Needed: a rack for at least 25 blood tubes of 13 mm diameter, which a robot arm lifts on and off a delivery robot, 800 a year. It drops into a space of 189 × 99 mm between four corner stops 12 mm high, whose inner corners have a 2.5 mm radius. From the middle of its top, a lifting handle stands 4 mm to the rear on an M6 stud that enters 12 mm; the handle's foot is a flat slot shape, 52 × 18 mm, turned 45 degrees clockwise from crosswise, seen from above. A rubber sleeve, 16.2 mm outside and 5 mm high, cushions each tube near the rack's top. The filled rack weighs at most 2 kg, and is wiped with alcohol and disinfectant.

Tubes should stand upright and alike, which asks for deep straight holes without draft. I mill and drill the rack from an acetal block, which stands alcohol and cuts cleanly.

The block is 188 × 98 mm, 0.5 mm a side less than its space, with 8 mm corners that clear the stops and chamfered edges that lead it in. At 42 mm high it takes holes 34 mm deep and keeps an 8 mm floor.

Each hole is 13.5 mm across, widened to 16 mm over the top 6 mm. The sleeve is pressed in there and sits 1 mm below the surface.

A pitch of 22 mm leaves 6 mm between the widened holes and 9 mm between tubes. Eight by four gives 32 places. The handle's foot reaches over three, so 29 remain.

The M6 thread is 16 mm deep, more than the stud needs for 20 N.

The part in FreeCAD (millimetres):

```python
"""Tube rack. Its origin lies in the middle of its underside; +y points to the rear, +z up."""

import math
import FreeCAD as App
import Part
from FreeCAD import Vector

PITCH = {2: 0.4, 3: 0.5, 4: 0.7, 5: 0.8, 6: 1, 10: 1.5}
RACK_W = 188
RACK_L = 98
RACK_H = 42
RACK_R = 8
RACK_EDGE = 1
RACK_PITCH, RACK_COLUMNS, RACK_ROWS, RACK_SPLIT = 22, 8, 4, 4
RACK_BLANKS = {(3, 2), (4, 2), (4, 1)}  # column, row: under the handle's foot
TUBE_D = 13.5
TUBE_DEPTH = 34
GRIP_D = 16
GRIP_H = 5
HANDLE_Y = 4
HANDLE_THREAD = 16
DOWN = Vector(0, 0, -1)


def holes(shape, places, d, depth):
    """Holes along -z of each place."""
    return shape.cut([Part.makeCylinder(d / 2, depth, Vector(*place), DOWN) for place in places])


def at_height(places, z):
    return [(x, y, z) for x, y in places]


TUBES = [((c - (RACK_COLUMNS - 1) / 2) * RACK_PITCH + math.copysign(RACK_SPLIT / 2, 2 * c + 1 - RACK_COLUMNS), (r - (RACK_ROWS - 1) / 2) * RACK_PITCH)
         for r in range(RACK_ROWS) for c in range(RACK_COLUMNS) if (c, r) not in RACK_BLANKS]

part = Part.makeBox(RACK_W, RACK_L, RACK_H, Vector(-RACK_W / 2, -RACK_L / 2, 0))
# upright corners, then the outlines of the top and the underside
part = part.makeFillet(RACK_R, [e for e in part.Edges if abs(e.CenterOfMass.z - RACK_H / 2) < 0.01])
part = part.makeChamfer(RACK_EDGE, [e for e in part.Edges if abs(e.CenterOfMass.z - RACK_H / 2) > 0.01])
part = holes(part, at_height(TUBES, RACK_H), TUBE_D, TUBE_DEPTH)  # for 13 mm blood tubes
part = holes(part, at_height(TUBES, RACK_H), GRIP_D, GRIP_H + 1)
part = holes(part, [(0, HANDLE_Y, RACK_H)], 6, HANDLE_THREAD)
part = holes(part, [(0, HANDLE_Y, RACK_H)], 6 - PITCH[6], HANDLE_THREAD + 3)

result = part
Part.show(result)
```
